Drone builders bolt their cameras to a mounting face under the belly, with four M4 screws from below on 120 x 50 mm, lengthwise across the craft. That face hangs on four 8 mm posts with M4 screws, on 149 x 50 mm about the same centre. The payload weighs 5 kg, and the craft can pull up at 2 g. The landing gear's tubes and saddles leave a space of 168 x 77 mm for it, and the payload must clear the tubes, which reach 0.4 mm lower than the posts' ends. It is exposed to rain and dirt, and 300 are needed a year.

At 2 g the payload pulls with 98 N, or 24.5 N at each screw. Each screw is only 14.5 mm from a post, so the bending is 0.36 N m per corner and a flat plate will do. I cut it by laser from 1.52 mm 6061-T6 and anodise it against the weather. With about 26 mm of width working beside the hole, the stress is near 35 MPa. Where the posts don't hold the plate's ends from turning, the same 0.36 N m runs on through the two bars beside the window. Each is only 8.5 mm wide, so the stress there can reach 109 MPa. 6061-T6 yields at about 275 MPa, so the plate still holds.

The thickness also puts the mounting face 1.1 mm below the landing gear's tubes, so a payload that is longer than the board, fore and aft, clears them.

The outline is 162 x 63 mm, which leaves 3 mm to the saddles at each end. A window of 104 x 46 mm takes out about 20 g and leaves those two bars. Holes of 4.5 mm pass the post screws. Those of 5.4 mm take clinch nuts from above, so the builder needs only a screwdriver from below.

CAD program (build123d, mm):

```python
"""Payload board."""

from build123d import *

CORNERS = ((1, 1), (-1, 1), (-1, -1), (1, -1))
M4_HOLE = 4.5
CLINCH = {3: (4.2, 6.3, 1.5), 4: (5.4, 7.9, 2)}  # self-clinching nuts: hole, body, height
WINDOW_R = 4
PAYLOAD_X = 149
PAYLOAD_Y = 50
PAYLOAD_T, PAYLOAD_RIM, PAYLOAD_WINDOW, GIMBAL_X = 1.52, 6.5, (104, 46), 120  # four M4 nuts on 120 x 50 for a gimbal


def corners(width, length):
    return [(x * width / 2, y * length / 2) for x, y in CORNERS]


with BuildPart() as board:
    with BuildSketch():
        RectangleRounded(PAYLOAD_X + 2 * PAYLOAD_RIM, PAYLOAD_Y + 2 * PAYLOAD_RIM, PAYLOAD_RIM)
        RectangleRounded(*PAYLOAD_WINDOW, WINDOW_R, mode=Mode.SUBTRACT)
    extrude(amount=PAYLOAD_T)
    for size, across in ((M4_HOLE, PAYLOAD_X), (CLINCH[4][0], GIMBAL_X)):
        with Locations(*corners(across, PAYLOAD_Y)):
            Hole(size / 2)

result = board.part
```
